- Carries the electrical modules in a vehicle's cabinet and spreads their heat over its steel floor.
- Datum: the plate's centre; x across, y along.
- Cabinet: inside 694 x 1,200, with 3 mm bends along the long sides. Six M6 studs at x = ±100, y = 0 and ±565.
- Modules: M5 x 12 screws through 5 mm feet, at ±88 in x from each centre. The screws must not touch the floor.
- Centres: x = ±240 at y = 0, 120, 240, 360, 480; also (0, −260), (0, −170), (−10, −60), (−220, −400), (−220, −170), (0, −400), (0, −490).
- Distribution block: M5 at (0, 65) and (0, 535).
- Circuit board: M3 spacers at ±65, ±30 round (220, −420).
- Vibration from driving.
- 8 a year.

Heat and threads decide this plate. Aluminium 5052 conducts heat far better than the steel floor below, so it spreads a module's loss over a wide area before the floor has to take it.

A screw 12 long through a 5 mm foot reaches 7 into the plate. At 8 thick, the thread uses nearly all the depth and the screw still stops 1 mm short of the cabinet's floor. Thirty-six M5 and four M3 holes are tapped directly, so modules come out from above without nuts.

The outline is 680 x 1,170 with corners of 10. That stays 4 clear of the floor's bends, so the plate lies flat, and leaves 15 at each end for lowering it in. Holes of 7 pass the six studs. Laser cutting gives the outline; the threads are drilled and tapped.

The model, in build123d:

```python
"""Mounting plate. Carries the modules, and spreads their heat over the cabinet's floor."""

from build123d import *

PLATE, PLATE_T, PLATE_STUDS = (680, 1170), 8, [(x, y) for x in (-100, 100) for y in (-565, 0, 565)]
ENTRY_YS = [120 * k for k in range(-4, 5)]
ROW_X, MODULE_SCREWS = 240, 88
FUSE_AT, PRECHARGE_AT, CONTACTOR_AT, RELAY_AT, BLOCK_AT = (0, -260), (0, -170), (-10, -60), (0, -400), (0, 300)
CONTROLLER_AT, SAFETY_AT, BOARD_AT, VALVE_FUSE_AT = (-220, -400), (-220, -170), (220, -420), (0, -490)
MODULE_SPOTS = [(s * ROW_X, y) for s in (-1, 1) for y in ENTRY_YS[4:]] + [FUSE_AT, PRECHARGE_AT, CONTACTOR_AT, CONTROLLER_AT, SAFETY_AT, RELAY_AT, VALVE_FUSE_AT]
BLOCK_SCREWS = 235
BOARD = (140, 70)
BOARD_HOLES = [(sx * (BOARD[0] / 2 - 5), sy * (BOARD[1] / 2 - 5)) for sx in (-1, 1) for sy in (-1, 1)]
CUT = Mode.SUBTRACT


def boss(d, z0, z1, spots=((0, 0),), on=Plane.XY, mode=Mode.ADD):
    with Locations(*[on.location * Pos(x, y, (z0 + z1) / 2) for x, y in spots]):
        Cylinder(d / 2, abs(z1 - z0), mode=mode)


def hole(d, z0, z1, spots=((0, 0),), on=Plane.XY):
    boss(d, z0, z1, spots, on, CUT)


def slab(w, h, z0, z1, r=0, at=(0, 0), on=Plane.XY, mode=Mode.ADD):
    with BuildSketch(on.offset(z0)) as outline:
        with Locations(at):
            RectangleRounded(w, h, r) if r else Rectangle(w, h)
    extrude(outline.sketch, z1 - z0, dir=on.z_dir, mode=mode)


FLOOR_HOLES = [(BLOCK_AT[0], BLOCK_AT[1] + s * BLOCK_SCREWS) for s in (-1, 1)] + [(x + s * MODULE_SCREWS, y) for x, y in MODULE_SPOTS for s in (-1, 1)]
SPACER_HOLES = [(BOARD_AT[0] + x, BOARD_AT[1] + y) for x, y in BOARD_HOLES]

with BuildPart() as plate:
    slab(*PLATE, 0, PLATE_T, 10)
    hole(7, 0, PLATE_T, PLATE_STUDS)
    hole(5, 0, PLATE_T, FLOOR_HOLES)
    hole(3, 0, PLATE_T, SPACER_HOLES)

result = plate.part
```
